- Needed: a closure for the hole through which rollers enter a bearing's inner ring.
- The hole is 12 mm in diameter and radial. It runs from the ring's bore, 42.5 mm from the axis, to its outside at 55 mm.
- The ring's raceway crosses the hole's middle: a square V on a 111 mm roller circle, for 8 mm rollers at 45 degrees either way. Rollers must cross without a bump.
- A 3.01 mm hardened pin comes parallel to the ring's axis, 46.5 mm from it, through the hole's centre line.
- One roller can push the closure inward with 1,100 N.
- A gear passes through the ring's bore in assembly, so nothing may stand into it.
- It is greased; 3,000 a year.

The rollers treat this piece as part of the ring, so it is hardened 100Cr6 like any raceway. It starts as a turned cylinder of 12.2 mm and is ground to 11.995 mm after hardening, which can grow it by 0.01 mm. That leaves it 0.005 mm under its hole: close enough to sit still, free enough to push in.

It runs from 42.5 to 54.9 mm from the axis. One end is level with the bore, and the other stays 0.04 to 0.1 mm below the ring's outside. Both ends have 0.3 mm chamfers.

The V is milled with stock left on. After hardening, the plug is pinned in its ring and both raceways are ground together, which removes any step. The pin for grinding is of the same class but longer, so that it can be drawn out again: the rollers have still to go in.

The plug also fits half a turn round, and without a mark nothing would show which way it was ground. With its V only 0.01 mm off the hole's centre line, the wrong way round gives a step of 2 × 0.01 × sin 45° = 0.014 mm. So its bore end has a line on the side where the pin enters, 3 mm long and 0.1 mm deep, engraved before hardening. Its ring's number is etched beside the line before the two are pinned for grinding.

The pin must slide through here and grip in the ring. A p6 pin measures 3.006 to 3.012 mm and can be 0.002 mm too thick for a hole of 3.01 mm, so the cross hole is honed to 3.015 mm after hardening. That leaves the pin 0.003 to 0.009 mm of play. The grinding wheel and the rollers both push the plug inward against the pin, so this play makes no step as long as the pin for grinding and the one that stays are equally thick. Two p6 pins can differ by 0.006 mm, which would shift the plug by 0.003 mm and give a step of 0.003 × sin 45° = 0.002 mm. So the pin that stays is picked to within 0.001 mm of the one for grinding. In double shear the pin sees 1,100/(2 × 7.1) = 77 MPa. It also stops the plug from turning, so the V stays in line.

CAD program (CadQuery, mm):

```python
"""Plug. Shuts the loading hole. It is ground with its ring, so the raceway runs on across it without a step."""

from math import sqrt
import cadquery as cq

EDGE = 0.3
ROLLER_CIRCLE = 111
ROLLER_D = 8
RACE_Z = 24
RACE_DIAGONAL = (ROLLER_D + 0.01) * sqrt(2)  # graded rollers take up this play and give a light preload
RACE_RELIEF_W, RACE_RELIEF = 1.2, 0.2  # wheel run-out at the bottom of each V
INNER_D = 110
INNER_BORE = 85
PLUG_D, PLUG_PLAY, PLUG_FROM, PLUG_TO = 12, 0.005, INNER_BORE / 2, INNER_D / 2 - 0.1  # loading hole along +x
PIN_D = 3
PIN_X = 46.5
PIN_HOLE_D = PIN_D + 0.015  # honed after hardening: a class p6 pin measures up to 3.012, so it slides here, and the ring grips it
MARK_L, MARK_W, MARK_DEPTH = 3, 0.4, 0.1  # line in the bore end, on the side where the pin enters: it shows which way round the plug was ground


def raceway(land_d):
    """A square V groove with its relief, upward along the land of that diameter."""
    way = 1 if land_d > ROLLER_CIRCLE else -1
    apex = ROLLER_CIRCLE + way * RACE_DIAGONAL
    mouth, half = abs(apex - land_d) / 2, RACE_RELIEF_W / 2
    lower = [(land_d, mouth), (apex - way * RACE_RELIEF_W, half), (apex + 2 * way * RACE_RELIEF, half)]
    return [(d / 2, RACE_Z - h) for d, h in lower] + [(d / 2, RACE_Z + h) for d, h in reversed(lower)]


groove = cq.Workplane("XZ").polyline(raceway(ROLLER_CIRCLE)).close().revolve(360, (0, 0, 0), (0, 1, 0))
pin_hole = (
    cq.Workplane("XY", origin=(PIN_X, 0, RACE_Z))
    .circle(PIN_HOLE_D / 2)
    .extrude(PLUG_D, both=True)
)
mark = cq.Workplane("XY", origin=(PLUG_FROM, 0, RACE_Z - PLUG_D / 4)).box(2 * MARK_DEPTH, MARK_W, MARK_L)

plug = (
    cq.Workplane("YZ", origin=(PLUG_FROM, 0, RACE_Z))
    .circle((PLUG_D - PLUG_PLAY) / 2)
    .extrude(PLUG_TO - PLUG_FROM)
    .edges("%CIRCLE")
    .chamfer(EDGE)
    .cut(groove)
    .cut(pin_hole)
    .cut(mark)
)

result = plug
```
